- Holds a cooling blower against the side of a finned vacuum pump.
- Datum: the pump's vertical axis and the top of the barrel's foot flange. "Out" means from the axis towards the blower.
- Blower: vertical face 64 mm out, centre 60 mm up. Outlet 61 mm, six M6 screws on an 87 mm circle, one at the top. It weighs 10 N, acting 50 mm outside that face.
- Foot flange: two M5 screws, 44.6 mm out and 25.75 mm to either side, which also close the pump's joint.
- Barrel: 60 mm across where it meets the foot. Fins, 90 mm across, begin 35.75 mm up.
- Foreline: an upright 20 mm tube, its centre 34.5 mm out and 59.8 mm to the left, looking outward.
- Room air; the foot may reach 120 °C.
- 400 a year.

The blower is light, but it hangs well outside the two screws that hold it. At the screw holes the foot sees 10 N × 69 mm / 62 mm³ = 11 MPa in 2 mm sheet. 304 stands that easily, and needs no paint on a foot that may reach 120 °C.

One laser-cut blank with a single bend does the job, so 400 a year need no tooling. The upright is 107 mm wide and rounded at the top, following the blower's screw circle. Its 61 mm opening matches the outlet, so the sheet blocks none of the air. The 7.5 mm holes give the M6 screws 0.75 mm of play each way for lining up.

The foot is 29 mm deep. It reaches 9.6 mm past the screw centres and stops 5 mm short of the barrel. One corner is cut off by 12 mm, because the square corner would run into the foreline tube. The cut leaves 3.3 mm between them.

CAD program (CadQuery, mm):

```python
"""Blower bracket. Z = 0 is the top of the barrel's foot flange, Y = 0 the blower's face; the pump's axis stands at X = 0, Y = 64."""

from math import cos, radians, sin
import cadquery as cq

M5_CLEAR = 5.5
JOINT_PCD = 103
JOINT_SCREWS = 6
FAN_OUT = 64
FAN_W = 107
FAN_T = 2
FAN_AXIS = 60
FAN_FOOT = 29
FAN_RELIEF = 12  # the foot's corner is cut off beside the foreline tube
FAN_OPENING, FAN_PCD, FAN_HOLE, FAN_HOLES = 61, 87, 7.5, 6
FAN_BOLTS = [(side * JOINT_PCD / 2 * sin(radians(180 / JOINT_SCREWS)),
              FAN_OUT - JOINT_PCD / 2 * cos(radians(180 / JOINT_SCREWS))) for side in (-1, 1)]

# Bent sheet: riser and foot
bracket = (
    cq.Workplane("YZ")
    .moveTo(0, FAN_AXIS)
    .lineTo(0, 2 * FAN_T)
    .tangentArcPoint((2 * FAN_T, -2 * FAN_T))
    .lineTo(FAN_FOOT, 0)
    .lineTo(FAN_FOOT, FAN_T)
    .lineTo(2 * FAN_T, FAN_T)
    .tangentArcPoint((-FAN_T, FAN_T))
    .lineTo(FAN_T, FAN_AXIS)
    .close()
    .extrude(FAN_W / 2, both=True)
    .edges("|Z").edges(">Y").edges(">X")
    .chamfer(FAN_RELIEF)
)

# Round top of the riser, with the fan's opening and screw holes
fan_plane = cq.Workplane("XZ", origin=(0, 0, FAN_AXIS))
disc = fan_plane.circle(FAN_W / 2).extrude(-FAN_T)
opening = fan_plane.circle(FAN_OPENING / 2).extrude(-FAN_T)
fan_holes = (
    fan_plane.polarArray(FAN_PCD / 2, 90, 360, FAN_HOLES)
    .circle(FAN_HOLE / 2)
    .extrude(-FAN_T)
)

# Screw holes in the foot
foot_holes = cq.Workplane("XY").pushPoints(FAN_BOLTS).circle(M5_CLEAR / 2).extrude(FAN_T)

result = bracket.union(disc).cut(opening).cut(fan_holes).cut(foot_holes)
```
